- Joins a servo motor to a planetary reducer, on one horizontal axis. Datum: the reducer's rear face.
- Reducer: 70 mm spigot, 3 mm long; four M6 threads, 13 mm deep, on a 97 mm circle, on the diagonals.
- The reducer's input collar, 52 mm across, reaches 26 mm past the datum. It clamps the motor's shaft with an M6 screw, 17 mm past the datum and 18 mm to the right of the axis, seen from the motor, turned by a key from below.
- Motor: 130 mm square flange, its corners cut to a 165 mm circle, 12 mm thick; 110 mm pilot, 6 mm long; four 9 mm holes on a 145 mm circle, on the diagonals; 22 mm shaft, 55 mm long.
- Motor mass 7 kg, peak torque 14 N m.
- The reducer's grease must stay in, and dust out.
- 450 a year.

The length comes from the collar. It ends at 26 mm and the motor's pilot reaches back 6 mm, so a 38 mm body leaves 6 mm between them. The shaft then reaches right through the collar.

I mill it from 6061 plate in three set-ups, one from each end and one for the hole in its side. A 70 mm bore and a 110 mm recess centre the two units. The M6 screws sit in counterbores inside that recess, their seats 18 mm below the motor's face, with 10 mm of thread in the reducer.

The first 24 mm is a 112 mm square neck with R30 corners. It leaves the four M8 threads at the motor's corners in a flange 14 mm thick, clear of the neck.

A hole in the neck's lower side lets the key through to the clamp screw, and an M10 plug shuts it. A 1.5 mm deep groove for a 2 mm O-ring lies inside the ring of M6 screws. It doesn't hold the grease by itself: through the 1 mm gap behind the motor's pilot, grease reaches the counterbores and can creep down the M6 holes to the joint outside the O-ring, and the motor's face has no O-ring at all. So I bed both joints on liquid gasket, the reducer's all over its face outside the O-ring and the motor's in an unbroken ring between the recess and the M8 threads, and set the plug with thread lock. A joint that has been opened is cleaned and bedded afresh. The part is left bare.

CAD program (FreeCAD, mm):

```python
"""Motor adapter. The reducer's rear face is at z = 0 and the motor toward +z; as fitted, z is level and -y points down.
Both end faces are bedded on liquid gasket and the plug is set with thread lock, which aren't drawn."""

from math import cos, radians, sin
import FreeCAD as App
import Part
from FreeCAD import Vector

PITCH = {3: 0.5, 4: 0.7, 5: 0.8, 6: 1, 8: 1.25, 10: 1.5, 12: 1.75}
CLEAR = {3: 3.4, 4: 4.5, 5: 5.5, 6: 6.6, 8: 9, 10: 11, 12: 13.5}
LEAD_IN = 0.5
REDUCER_L, REDUCER_REAR_PILOT, REDUCER_REAR_PCD = 96, 70, 97
CLAMP_X, CLAMP_Z = 18, 113
ADAPTER_L, ADAPTER_NECK, ADAPTER_NECK_L, ADAPTER_NECK_R = 38, 112, 24, 30
ADAPTER_GRIP, ADAPTER_RECESS, KEY_HOLE_THREAD = 20, 7, 13
GROOVE_D, GROOVE_W, GROOVE_DEPTH = 80, 2.8, 1.5
MOTOR_FRAME = 130
MOTOR_CORNER_D = 165
MOTOR_PILOT = 110
MOTOR_PCD = 145
DIAGONALS = (45, 135, 225, 315)


def polar(r, angle):
    return r * cos(radians(angle)), r * sin(radians(angle))


def ring(d, angles):
    return [polar(d / 2, a) for a in angles]


def half_section(points):
    """A profile of (radius, z) to revolve about z."""
    corners = [Vector(r, 0, z) for r, z in points]
    return Part.Face(Part.makePolygon(corners + corners[:1]))


def square_block(side, height):
    return Part.makeBox(side, side, height, Vector(-side / 2, -side / 2, 0))


def cornered_square(side, corner_d, height):
    return square_block(side, height).common(Part.makeCylinder(corner_d / 2, height))


def bore(d, depth, lead=LEAD_IN):
    """The room of a hole that runs down from z = 0, with a chamfered mouth."""
    profile = half_section([(0, 0), (d / 2 + lead, 0), (d / 2, -lead), (d / 2, -depth), (0, -depth)])
    return profile.revolve(Vector(0, 0, 0), Vector(0, 0, 1), 360)


def tap_drill(d):
    return round(d - PITCH[d] + 0.01, 1)


def make_sleeve(bore_d, outer_d, z0, z1):
    outer = Part.makeCylinder(outer_d / 2, z1 - z0, Vector(0, 0, z0))
    return outer.cut(Part.makeCylinder(bore_d / 2, z1 - z0, Vector(0, 0, z0)))


KEY_HOLE = Vector(CLAMP_X, -ADAPTER_NECK / 2, CLAMP_Z - REDUCER_L)
INWARD = Vector(0, 1, 0)

neck = square_block(ADAPTER_NECK, ADAPTER_NECK_L)
uprights = [e for e in neck.Edges if abs(e.Vertexes[0].Z - e.Vertexes[1].Z) > 1]
neck = neck.makeFillet(ADAPTER_NECK_R, uprights)
flange = cornered_square(MOTOR_FRAME, MOTOR_CORNER_D, ADAPTER_L - ADAPTER_NECK_L)
flange.translate(Vector(0, 0, ADAPTER_NECK_L))
adapter = neck.fuse(flange).removeSplitter()

adapter = adapter.cut(bore(MOTOR_PILOT, ADAPTER_RECESS).translated(Vector(0, 0, ADAPTER_L)))
adapter = adapter.cut(bore(REDUCER_REAR_PILOT, ADAPTER_L).rotated(Vector(0, 0, 0), Vector(1, 0, 0), 180))
adapter = adapter.cut(make_sleeve(GROOVE_D - GROOVE_W, GROOVE_D + GROOVE_W, 0, GROOVE_DEPTH))
for x, y in ring(REDUCER_REAR_PCD, DIAGONALS):
    adapter = adapter.cut(Part.makeCylinder(CLEAR[6] / 2, ADAPTER_L, Vector(x, y, 0)))
    adapter = adapter.cut(Part.makeCylinder(11 / 2, ADAPTER_L - ADAPTER_GRIP, Vector(x, y, ADAPTER_GRIP)))
for x, y in ring(MOTOR_PCD, DIAGONALS):
    adapter = adapter.cut(Part.makeCylinder(8 / 2, ADAPTER_L, Vector(x, y, 0)))
# way for the key to the reducer's clamp, shut by an M10 plug
adapter = adapter.cut(Part.makeCylinder(tap_drill(10) / 2, ADAPTER_NECK / 2, KEY_HOLE, INWARD))
adapter = adapter.cut(Part.makeCylinder(10 / 2, KEY_HOLE_THREAD, KEY_HOLE, INWARD))

result = adapter.removeSplitter()
Part.show(result)
```
